At each arm tip of a drone, two motors sit back to back on a square mount full of wiring. Design a cover that keeps spray and dirt off it. Two pieces close round each mount; one tool for both is wanted.

1. Origin: motor axis, midway between the motors; x outward along the arm, z along the axis.
2. The mount's corners reach 78 mm from the axis, and the motor screws on them stand to z ±39.
3. M3 threads in the mount face outward at x 48, y ±56, z 0.
4. Turning rings, 110 mm across, begin at z ±64. Fixed windings, 93 mm across, reach z ±61.
5. The arm, 56 mm across, and two controllers, 64 mm tall and at y ±30 to ±48, enter from the inboard side, the controllers up to x -59. They tilt 5° with the arm, so the controllers reach z 34 at the cover.
6. The cover goes on last, from the sides, and comes off for repairs.
7. Propeller wash, sun and chemicals.
8. 400,000 a year.

To get both pieces from one tool, I split the cover on the plane through the motor axis and the arm, and make each half fit the other when turned half a turn about the arm. Injection-moulded PA6-GF30 with a 2 mm wall suits the number, and the half opens straight out of the tool.

The mount's corners set the radius: 81 mm outside, 79 inside. Above and below 40 mm the wall slopes in to a neck and ends about 1 mm short of the turning rings. The 105 mm openings leave 6 mm round the windings. An opening 70 mm tall on the inboard side passes arm and controllers. Without a filling, that side is open to spray: there are gaps of 5 mm above the arm and 9 mm below it, and of 2 mm above each controller, 5 mm below it and 6 mm outside it. Between the arm and each controller there are 2 mm, and more where the round arm curves away. I fill all these gaps with closed-cell EPDM foam, cut 2 mm oversize. The closing halves would scrape it off, so it is pressed in from outside against the cover's edges once they are screwed together, and stuck only to the arm and the controllers. After a repair, new foam goes in.

One M3 bolt through a sunk well fixes each half to the mount. Near the arm each half has two bosses, 46 mm above and below the middle. The upper has a clearance hole and the lower a 2.3 mm pilot, so each half's screw bites into the other and two tapping screws close the joint.

CAD program (build123d, mm):

```python
"""Pod shell. One of two like halves round the motor mount; the upper screw of each goes into the lower boss of the other."""

import math
from build123d import *

DRAFT = 1  # usual draft of moulds and dies
SLIM_DRAFT = 0.6  # on deep ribs and cores
SIDES = (1, -1)
CLEAR = {3: 3.4, 4: 4.5, 5: 5.5}  # clearance holes
PILOT = 2.3  # for 2.9 tapping screws
MOTOR_SQUARE = 50
MOUNT_HALF = MOTOR_SQUARE + 6
SHELL_R, SHELL_WAIST, SHELL_NECK, SHELL_TOP, SHELL_WALL = 81, 40, 58, 62, 2
SHELL_JOIN, SHELL_FIX = (-58.5, 46), 48
CUT = Mode.SUBTRACT
Y = Vector(0, 1, 0)
Z = Vector(0, 0, 1)


def outline(points, inset=0.0):
    """A face through corners (x, y) or (x, y, radius), moved inward by inset."""
    spots = [Vector(p[0], p[1]) for p in points]
    turn = math.copysign(1, sum(a.cross(b).Z for a, b in zip(spots, spots[1:] + spots[:1])))
    corners = []
    for k, spot in enumerate(spots):
        into, away = (spot - spots[k - 1]).normalized(), (spots[(k + 1) % len(spots)] - spot).normalized()
        bend = math.atan2(into.cross(away).Z, into.dot(away))
        spot += Z.cross(into + away).normalized() * (turn * inset / math.cos(bend / 2))
        if len(points[k]) == 2:
            corners.append([spot])
            continue
        radius = max(points[k][2] - inset * turn * math.copysign(1, bend), 0.2)
        lead = radius * math.tan(abs(bend) / 2)
        corners.append([spot - into * lead, spot + (away - into).normalized() * (radius / math.cos(bend / 2) - radius), spot + away * lead])
    edges = []
    for corner, following in zip(corners, corners[1:] + corners[:1]):
        edges += [Edge.make_three_point_arc(*corner)] if len(corner) == 3 else []
        edges.append(Edge.make_line(corner[-1], following[0]))
    return Face(Wire(edges))


def span(x0, x1, y0, y1, radius=0):
    """The corners of a rectangle."""
    return [(x, y, radius)[: 3 if radius else 2] for x, y in ((x0, y0), (x1, y0), (x1, y1), (x0, y1))]


def slope(angle):
    return math.tan(math.radians(angle))


def pad(plane, points, *heights, draft=DRAFT, inset=0.0, mode=Mode.ADD):
    """Extrudes a sketch to one height, or to one on each side; it narrows away from its plane by the draft."""
    levels = sorted((0, *heights))
    if not draft:
        return extrude(plane.offset(levels[0]) * outline(points, inset), levels[-1] - levels[0], dir=plane.z_dir, mode=mode)
    return loft([plane.offset(h) * outline(points, inset + abs(h) * slope(draft)) for h in levels], ruled=True, mode=mode)


def turned(profile, plane=Plane.XY, arc=360, mode=Mode.ADD):
    """Revolves a profile of (radius, height) about the plane's normal."""
    return revolve(plane.location * (Plane.XZ * outline(profile)), Axis(plane.origin, plane.z_dir), arc, mode=mode)


def ring(bore, outside, z0, z1, plane=Plane.XY, mode=Mode.ADD):
    return turned(span(bore / 2, outside / 2, z0, z1), plane, mode=mode)


def boss(at, along, d, length, draft=DRAFT, mode=Mode.ADD):
    """A round boss, d across at its foot."""
    return turned([(0, 0), (d / 2, 0), (d / 2 - length * slope(draft), length), (0, length)], Plane(Vector(at), z_dir=Vector(along)), mode=mode)


def hole(at, along, d, depth, draft=0):
    return boss(at, along, d, depth, draft, CUT)


def shell_skin(inset=0.0):
    half = [(SHELL_R, SHELL_WAIST, 6), (SHELL_NECK, SHELL_TOP, 4), (52, SHELL_TOP + 1)]
    half = [corner[:2] for corner in half] if inset == SHELL_WALL else half  # the inside is not blended
    with BuildPart() as skin:
        face = outline([(-10, -SHELL_TOP - 1), *((r, -z, *c) for r, z, *c in reversed(half)), *half, (-10, SHELL_TOP + 1)], inset)
        revolve(Plane.XZ * face.split(Plane.YZ), Axis.Z, 180)
    return skin.part


x, z = SHELL_JOIN
with BuildPart() as shell:
    for side in SIDES:
        boss((x, 0, side * z), Y, 9.4, SHELL_R, -SLIM_DRAFT)
    boss((SHELL_FIX, MOUNT_HALF, 0), Y, 11, 20, -DRAFT)
    add(shell_skin(SHELL_WALL / 2), mode=Mode.INTERSECT)
    add(shell_skin() - shell_skin(SHELL_WALL))
    ring(0, 105, -SHELL_TOP - 2, SHELL_TOP + 2, mode=CUT)
    pad(Plane.XZ, span(-100, -58.5, -35, 35, 3), 1, -SHELL_R, draft=-DRAFT, mode=CUT)  # arm and controllers; foam fills the gaps round them
    for spot, floor, d in (((x, z), 3, CLEAR[3]), ((x, -z), 9, PILOT), ((SHELL_FIX, 0), MOUNT_HALF + SHELL_WALL, CLEAR[3])):
        hole((spot[0], floor, spot[1]), Y, 6.4, SHELL_R, -SLIM_DRAFT)
        hole((spot[0], floor, spot[1]), -Y, d, 10)

result = shell.part
```
